The electronics of a driverless truck hang in a box behind its mast. A separate sheet, 3 thick, wraps the sides and rear. This part makes the rest of the shell and carries everything.

Datum: the mast posts' rear face, the truck's middle, and the box's underside; distances run rearward.
- Wrap: outside 740 wide, 365 deep, 435 high. From 230 rearward its sides slant in to 620.
- Posts: M8 threads at ±347.5, heights 80 and 380.
- Equipment plate: M6 screws at ±246, heights 77 and 374.
- On top: scanner at 265 on the middle, three M5 on a circle of 80, lead of up to 20; aerial, M12, at 183 and 320 right.
- Underneath: buzzer of 22 at 190 and 120 left; two stop-button housings, M4 screws at 16 and 72, ±298, lead holes at 44, ±316.
- Cables through the front: up to 16 thick, 235 left at height 24 and 285 left at height 160.
- Whole box: 55 kg. 60 a year.

All the listed fittings sit on the roof, the front wall and the floor, so I make these three faces from one sheet with two folds. Every hole but those for clinch nuts then comes from a single laser cut, and no seam runs where the box hangs.

The sheet is 3 mm S235, folded with an inner radius of 3 and powder coated after the wrap is welded on. The load is light: 55 kg about 180 behind the posts is 97 N m, which pulls on the upper two bolts with 160 N each. The four bolts sit near the outer edges of the front wall, so the posts stiffen it.

Roof and floor are trimmed to lie inside the wrap, with their rear corners cut to its slant. The wrap slides on from behind and locates itself lengthwise and sideways, but not in height: for welding, both stand roof down on a flat table, which brings their edges flush. The cable holes in the front are 24, to leave room for grommets. The housings' M4 screws go into clinch nuts in the floor, because 3 mm is too thin for a good thread and nobody can hold a loose nut there.

The model, in build123d:

```python
"""Box frame. Roof, front wall and floor.

The origin is the middle of the front wall's outer face, 217.5 above the box's underside; x points forward, y to the left and z up.
The places in the constants count from the truck's own origin: there the posts' rear face is at x = 610, and the box's underside at z = 1500.
"""

import math
from build123d import *

BUTTON_HOLE = 22.5
TIE_X = 610
POST_Y = 347.5
BOX_X, BOX_Y, BOX_Z, BOX_T, BOX_FACET, BOX_REAR_Y = (245, TIE_X), 370, (1500, 1935), 3, 380, 310
LAMP_X = 566
BOX_BOLT_Z = (1580, 1880)
BOX_MID = sum(BOX_Z) / 2
NAVIGATOR_X = 345
NAVIGATOR_PCD = 80
AERIAL_AT = (427, -320)
BUZZER_AT = (420, 120)
STOP_WAY_Y = BOX_Y - 54  # for the lead of a stop button
BOX_WAYS = [(235, 1524), (285, 1660)]  # for the harness and the mast lead
BOX_MOUNT_SCREWS = [(y, z) for y in (-246, 246) for z in (1577, 1874)]
CLEAR = {3: 3.4, 4: 4.5, 5: 5.5, 6: 6.6, 8: 9, 10: 11, 12: 13.5, 16: 17.5}
CLINCH_HOLE = {4: 5.4, 5: 6.4}
SIDES = (-1, 1)
X, Y, Z = Vector(1, 0, 0), Vector(0, 1, 0), Vector(0, 0, 1)


def sin(angle):
    return math.sin(math.radians(angle))


def cos(angle):
    return math.cos(math.radians(angle))


def polar(radius, angle):
    return radius * cos(angle), radius * sin(angle)


def circle_of(diameter, count, start=0):
    return [polar(diameter / 2, start + 360 * k / count) for k in range(count)]


def contour(corners, plane=Plane.XY):
    """A sketch through corners (u, v) or (u, v, radius)."""
    points = [c[:2] for c in corners]
    turn = sum(a[0] * b[1] - b[0] * a[1] for a, b in zip(points, points[1:] + points[:1]))
    with BuildSketch(plane) as outline:
        Polygon(*points[::1 if turn > 0 else -1], align=None)
        for u, v, radius in (c for c in corners if len(c) > 2):
            fillet(outline.vertices().sort_by_distance((u, v, 0))[0], radius)
    return outline.sketch


def folded(path, thickness, radius, plane=Plane.XY):
    """The section of a bent sheet: path is its outer face, and turns to the left at every bend."""
    ways = [(Vector(b) - Vector(a)).normalized() for a, b in zip(path, path[1:])]
    inward = [Vector(-w.Y, w.X) for w in ways]
    mitres = [inward[0], *((a + b) / (1 + a.dot(b)) for a, b in zip(inward, inward[1:])), inward[-1]]
    inner = [tuple(Vector(p) + m * thickness)[:2] for p, m in zip(path, mitres)]
    rounded = lambda points, r: [points[0], *((*p, r) for p in points[1:-1]), points[-1]]
    return contour(rounded(path, radius + thickness) + rounded(inner, radius)[::-1], plane)


class Boss(BasePartObject):
    """A cylinder from start to end along an axis through a point."""

    def __init__(self, diameter, start, end, way=Z, at=(0, 0, 0), mode=Mode.ADD):
        base = Plane(Vector(at) + way * min(start, end), z_dir=way)
        super().__init__(Solid.make_cylinder(diameter / 2, abs(end - start), base), mode=mode)


class Bore(Boss):
    """A round hole from start to end along an axis through a point."""

    def __init__(self, diameter, start, end, way=Z, at=(0, 0, 0)):
        super().__init__(diameter, start, end, way, at, Mode.SUBTRACT)


def holes(diameter, places, way=Z, reach=60):
    """Through holes at places, which lie in the plane square to way."""
    spot = lambda u, v: (0, u, v) if way == X else (u, 0, v) if way == Y else (u, v, 0)
    with Locations(*(spot(*place) for place in places)):
        Bore(diameter, -reach, reach, way)


BOX_H, BOX_L = BOX_Z[1] - BOX_Z[0], BOX_X[1] - BOX_X[0]


def pod_screws(side):
    return [(LAMP_X + k * 28, side * (BOX_Y - 72)) for k in SIDES]


def box_wrap_blank():
    facet = BOX_FACET - BOX_X[1]
    with BuildPart() as wrap:
        extrude(folded([(0, BOX_Y), (facet, BOX_Y), (-BOX_L, BOX_REAR_Y), (-BOX_L, -BOX_REAR_Y), (facet, -BOX_Y), (0, -BOX_Y)], BOX_T, BOX_T), BOX_H / 2, both=True)
    return wrap.part


facet, side = BOX_FACET - BOX_X[1], BOX_Y - BOX_T
with BuildPart() as frame:
    extrude(folded([(BOX_T - BOX_L, -BOX_H / 2), (0, -BOX_H / 2), (0, BOX_H / 2), (BOX_T - BOX_L, BOX_H / 2)], BOX_T, BOX_T, Plane.XZ), side, both=True)
    add(box_wrap_blank(), mode=Mode.SUBTRACT)
    for way in SIDES:
        extrude(contour([(facet, way * (BOX_Y - 1)), (-BOX_L, way * (BOX_REAR_Y - 1)), (-BOX_L, way * BOX_Y)]), BOX_H, both=True, mode=Mode.SUBTRACT)
    holes(CLEAR[8], [(way * POST_Y, z - BOX_MID) for way in SIDES for z in BOX_BOLT_Z], X, 5)
    holes(CLEAR[6], [(y, z - BOX_MID) for y, z in BOX_MOUNT_SCREWS], X, 5)
    holes(24, [(y, z - BOX_MID) for y, z in BOX_WAYS], X, 5)
    roof = [(CLEAR[5], NAVIGATOR_X + x, y) for x, y in circle_of(NAVIGATOR_PCD, 3)] + [(22, NAVIGATOR_X, 0), (12.5, *AERIAL_AT)]
    floor = [(BUTTON_HOLE, *BUZZER_AT)] + [(12, LAMP_X, way * STOP_WAY_Y) for way in SIDES] + [(CLINCH_HOLE[4], *p) for way in SIDES for p in pod_screws(way)]
    for way, places in ((1, roof), (-1, floor)):
        for d, x, y in places:
            Bore(d, BOX_H / 2 - 5, BOX_H / 2, way * Z, (x - BOX_X[1], y, 0))

result = frame.part
```
